We need the lower end of a cabinet heater: it lets air in, holds the fan and carries the terminals.

Datum: the fan's axis and lower face, heights upward, in mm.
- Fan 80 × 80 × 38, opening 76, hub 45. Four 3.9 screws (heads 7.4 × 3.2) come up through its holes on a 71.5 square.
- On the fan stands an 80 square frame, up to 55.5, to be covered. Its front has a wire gate 16.5 wide, from 42 up.
- Our front face lies 42.5 from the axis. Against it stands a terminal block, 51 wide, from 0.5 to 24.5, with a rebate 3 deep and 1.5 high along its lower rear edge. Each 10 mm pole is pulled down with 50 N. From the block's top rise five upright tab plates, 0.8 thick and 1.9 to 14.1 off our face; seen from the front, the first stands 16.4 left of the axis and the others follow every 10 to its right.
- A snap-on cover, inside 72.4 wide and from 0.3 to 57.7 high, has side slots 2 × 10.5, starting 6 from our face and centred at 28.5.

No finger may reach the blades. Flame-retardant; 20,000 a year.

One moulding in PA6-GF30 V0 does all this, with walls of 1.3 mm at the rim and draft towards the floor. The front face stays upright, as a slide forms it together with the terminal features.

The grille's rings leave slots of at most 4 mm, too narrow for a finger. Inside a 39 mm radius they open about 2,900 mm², as much as the fan's own annulus. The fan's corners rest on seats 3 mm above the floor, so the outermost slots also feed it under its flange. Counterbores 3.5 mm deep sink the screw heads.

The ledge under the poles is 1.5 mm thick and 2.8 mm deep. A 50 N pull at its tip gives 50 × 2.8 / (10 × 1.5² / 6) = 37 MPa, which glass-filled nylon carries. Ribs locate the block's sides and top. Two 0.8 mm snap arms hook 0.45 mm behind the cover's walls. The rim stands at 59.5 mm and so covers the frame, with a notch for the wires.

The part in FreeCAD (millimetres):

```python
"""Base. Heights count from its flat underside, 5.5 below the fan's lower face."""

import math

import FreeCAD as App
import Part
from FreeCAD import Vector

DRAFT = 0.5  # the mouldings' upright walls lean by this
PLAY = 0.2  # of moulded fits
BASE, BASE_H, BASE_R, BASE_WALL, FLOOR = 85, 65, 2, 1.3, 2.5
DOME, DOME_R = 3, 40
HUB_R, RING_PITCH, RINGS, SPOKES, BAR = 5, 6, 6, 8, 2
HEAD_BORE = 8.4
FAN_SEAT, HEAD_SEAT, SCREW_HOLE = 5.5, 3.5, 4.5
NOTCH, NOTCH_Z = 16.5, 46
SNAP_Y, SNAP_Z, SNAP_W, SNAP_H = 6, 34, 2, 10.5
ARM_T, BARB = 0.8, 0.45
RIB, LEDGE = 1.5, 3
FAN_PITCH = 71.5
BOX_W = 76
BOX_WALL = 1.8
ENTRY_W = 50
POLES, PITCH, POLE_Z = 5, 10, 6
POLE_H = 24
PLATE_T = 1
FRONT = -BASE / 2
POLE_XS = [(k - (POLES - 1) / 2) * PITCH for k in range(POLES)]
ORIGIN, UP = Vector(0, 0, 0), Vector(0, 0, 1)


def lean(length, angle=DRAFT):
    """How far a wall that leans by angle moves over length."""
    return length * math.tan(math.radians(angle))


def span(u0, u1, v0, v1, length):
    """A drafted rib from u0 to u1 and v0 to v1 that stands out from the front."""
    u0, u1 = sorted((u0, u1))
    d = lean(length)
    return Part.makeWedge(u0 + d, FRONT - length, v0 + d, v0, u0,
                          u1 - d, FRONT, v1 - d, v1, u1)


def rounded_square(half, r, z):
    """The wire of a square with rounded corners at height z."""
    c = half - r
    arcs = []
    for k, (x, y) in enumerate([(c, c), (-c, c), (-c, -c), (c, -c)]):
        angles = [math.radians(90 * k + a) for a in (0, 45, 90)]
        arcs.append([Vector(x + r * math.cos(a), y + r * math.sin(a), z) for a in angles])
    edges = []
    for k, arc in enumerate(arcs):
        edges.append(Part.Arc(*arc).toShape())
        edges.append(Part.LineSegment(arc[2], arcs[(k + 1) % 4][0]).toShape())
    return Part.Wire(edges)


def dome(z):
    """The grille's bulge under height z."""
    r = (DOME_R**2 + DOME**2) / (2 * DOME)
    rim = -math.degrees(math.acos(DOME_R / r))
    return Part.makeSphere(r, Vector(0, 0, z - DOME + r), UP, -90, rim, 360)


wall = BOX_W / 2 - BOX_WALL
arm = wall - PLAY / 2
cradle, roof = (POLES * PITCH + PLATE_T) / 2 + PLAY, POLE_Z + POLE_H + PLAY

# the front stays upright, the other three walls lean
top = BASE / 2
foot = top - lean(BASE_H)
base = Part.makeWedge(-foot, 0, -foot, -top, -top, foot, BASE_H, top, top, top)
base = base.rotated(ORIGIN, Vector(1, 0, 0), 90)
base = base.makeFillet(BASE_R, [e for e in base.Edges if 1 < e.CenterOfMass.z < BASE_H - 1])
inset = lean(BASE_H - FLOOR, 1.5 * DRAFT)
base = base.cut(Part.makeLoft([
    rounded_square(BASE / 2 - BASE_WALL - inset, 1 - inset, FLOOR),
    rounded_square(BASE / 2 - BASE_WALL, 1, BASE_H),
], True, True))

# domed grille of rings and spokes
base = base.fuse(dome(0)).removeSplitter()
base = base.cut(dome(FLOOR))
grille_h = DOME + FLOOR
low = Vector(0, 0, -DOME)
spoke = Part.makeBox(BASE, BAR, grille_h, Vector(0, -BAR / 2, -DOME))
side_bar = Part.makeBox(BASE, 36, grille_h, Vector(BASE / 2 - 3, -18, -DOME))
bars = [spoke.rotated(ORIGIN, UP, k * 360 / SPOKES) for k in range(SPOKES)]
bars += [side_bar.rotated(ORIGIN, UP, k * 90) for k in range(4)]
slots = []
for k in range(RINGS + 1):
    ring = Part.makeCylinder(HUB_R + (k + 1) * RING_PITCH - BAR - 0.6 * (k == RINGS), grille_h, low)
    ring = ring.cut(Part.makeCylinder(HUB_R + k * RING_PITCH, grille_h, low))
    slots.append(ring.cut(bars))
base = base.cut(slots)

# corner seats of the fan, over the sunk screw heads
corners = [(x, y) for x in (-FAN_PITCH / 2, FAN_PITCH / 2) for y in (-FAN_PITCH / 2, FAN_PITCH / 2)]
seat_r, seat_h = HEAD_BORE / 2 + RIB, FAN_SEAT - FLOOR
base = base.fuse([
    Part.makeCone(seat_r + lean(seat_h, 1), seat_r, seat_h, Vector(x, y, FLOOR)) for x, y in corners
]).removeSplitter()
for x, y in corners:
    base = base.cut(Part.makeCylinder(HEAD_BORE / 2, HEAD_SEAT, Vector(x, y, 0)))
    base = base.cut(Part.makeCylinder(SCREW_HOLE / 2, FAN_SEAT, Vector(x, y, 0)))

base = base.cut(Part.makeBox(NOTCH, 2 * BASE_WALL, BASE_H - NOTCH_Z, Vector(-NOTCH / 2, FRONT, NOTCH_Z)))

# cradle of the terminal block and guides of the cover
ribs = [span(x - 4, x + 1, roof, roof + RIB, 5) for x in POLE_XS]
for side in (-1, 1):
    ribs.append(span(side * cradle, side * (cradle + RIB), POLE_Z + 4, roof - 4, 5))
    ribs.append(span(side * 28, side * 33, POLE_Z, POLE_Z + RIB, 5))
    ribs.append(span(side * 20, side * 30, BASE_H - BOX_WALL - PLAY - RIB, BASE_H - BOX_WALL - PLAY, 5))
# ledge that takes a pull on the field wires
ribs.append(span(-ENTRY_W / 2, ENTRY_W / 2, POLE_Z, POLE_Z + RIB, LEDGE - PLAY))
base = base.fuse(ribs).removeSplitter()

# snap arms
barb_h = SNAP_H / 2 - 2 * PLAY
for side in (-1, 1):
    base = base.fuse(span(side * (arm - ARM_T), side * arm,
                          SNAP_Z - SNAP_H / 2 + PLAY, SNAP_Z + SNAP_H / 2 - PLAY, SNAP_Y + SNAP_W))
    points = [(arm - 0.5, 0), (wall + BARB, 0), (wall + BARB, -0.3),
              (arm - 0.1, PLAY - SNAP_W), (arm - 0.5, PLAY - SNAP_W)]
    outline = [Vector(side * x, FRONT - SNAP_Y - PLAY + y, SNAP_Z - barb_h) for x, y in points]
    barb = Part.Face(Part.makePolygon(outline + outline[:1])).extrude(Vector(0, 0, 2 * barb_h))
    base = base.fuse(barb).removeSplitter()

result = base
Part.show(result)
```
